The box frame of a cave rover, made of 20 x 20 mm slotted rails with 5 mm slots, needs its corners tied together and guarded against rock; one design has to serve all eight corners, so eight are needed a year. Measured from the point where the three outside faces meet, the upright post fills the first 20 x 20 mm and stops 3 mm short of the level face, with an M5 thread in its middle for a flush screw at the four top corners, while the two level rails start 20 mm out (20.5 mm at the top corners) and take M3 slot nuts, also under flush screws. Each upright face needs a way for a 3 mm hex key at 10, 10 mm and for an M4 screw into the post 33 mm from the level face, and the sheet walls, whose outer faces lie 7.5 mm inside the frame's faces, must stay untouched.

Three 2 mm plates, 45 mm along each edge, wrap the corner. I print the cap in PETG, which takes knocks and damp, on one of its plates.

Between the rails each plate thickens into a 7.2 mm gusset. This forms a 20.2 mm socket for each rail and stops 0.3 mm short of the wall.

The level plate carries the flush screws. An M3 countersink is 1.7 mm deep and would leave only 0.3 mm of a 2 mm plate. Keys 0.8 mm high, which lie in the rails' slots, raise that to 1.1 mm. They have 0.4 mm of play there, so it is the sockets, with only 0.2 mm, that line up the rails. Under the post a 3 mm pad fills the gap and gives the M5 head 5 mm to sink into.

Both upright plates have the same three 4.2 mm holes, at 10, 10 mm and 33 mm along each edge. The cap is therefore symmetrical and fits every corner; some holes stay empty.

The part in CadQuery (millimetres):

```python
"""Corner cap. Three plates round the frame's corner; the gussets between the rails close a socket for each. Its level plate, at z = 0, is screwed to both rails."""

import cadquery as cq

RAIL = 20  # slotted profile 20 x 20, slot 5
SLOT = 5
CORE_THREAD = 5
CAP, CAP_ARM, CAP_WALL, CAP_SCREW, CAP_HOLE, GUSSET = 45, 24, 2, 33, 4.2, 7.2
CAP_PAD = 3
CAP_KEY = 0.8
MOUTH = 0.6  # chamfer where the rails enter
SUNK_HEAD = 2.24  # of an ISO 10642 screw, in diameters
FIT = 0.2
RUNNING = 0.4


def sunk_holes(body, places, d, depth):
    """For ISO 10642 screws, whose heads lie flush with the underside at these places."""
    underside = cq.Workplane("YX", origin=(0, 0, -CAP_WALL))
    return (
        body.copyWorkplane(underside)
        .pushPoints([(y, x) for x, y in places])
        .cskHole(d + 0.4, SUNK_HEAD * d + 0.04, 90, depth)
    )


ON_CAP_RAILS = [(CAP_SCREW, RAIL / 2), (RAIL / 2, CAP_SCREW)]
ON_CAP_POST = (RAIL / 2, RAIL / 2)

end, arm, socket = CAP - CAP_WALL, CAP_ARM - CAP_WALL, RAIL + FIT

cap = cq.Workplane("XY")
for face in ("XY", "YZ", "ZX"):
    plate = (
        cq.Workplane(face)
        .polyline([(-CAP_WALL, -CAP_WALL), (end, -CAP_WALL), (end, arm), (arm, end), (-CAP_WALL, end)])
        .close()
    )
    if face != "XY":
        plate = plate.pushPoints([ON_CAP_POST, *ON_CAP_RAILS]).circle(CAP_HOLE / 2)
    gusset = (
        cq.Workplane(face)
        .polyline([
            (socket, socket),
            (end - MOUTH, socket),
            (end, socket + MOUTH),
            (end, arm),
            (arm, end),
            (socket + MOUTH, end),
            (socket, end - MOUTH),
        ])
        .close()
        .extrude(GUSSET)
    )
    cap = cap.union(plate.extrude(-CAP_WALL)).union(gusset)

# the lead-in of the post's socket
lead_in = (
    cq.Workplane("XY", origin=(socket / 2, socket / 2, end))
    .rect(socket + 1.6, socket + 1.6)
    .workplane(offset=-1)
    .rect(socket - 0.4, socket - 0.4)
    .loft(ruled=True)
)
cap = cap.cut(lead_in)

pad = cq.Workplane("XY").box(RAIL - FIT, RAIL - FIT, CAP_PAD, centered=False)
key_length, key_width = 2 * (end - CAP_SCREW - 1), SLOT - RUNNING
keys = (
    cq.Workplane("XY")
    .moveTo(CAP_SCREW, RAIL / 2)
    .rect(key_length, key_width)
    .moveTo(RAIL / 2, CAP_SCREW)
    .rect(key_width, key_length)
    .extrude(CAP_KEY)
)
cap = cap.union(pad).union(keys)

cap = sunk_holes(cap, ON_CAP_RAILS, 3, CAP_WALL + CAP_KEY)
cap = sunk_holes(cap, [ON_CAP_POST], CORE_THREAD, CAP_WALL + CAP_PAD)

result = cap
```
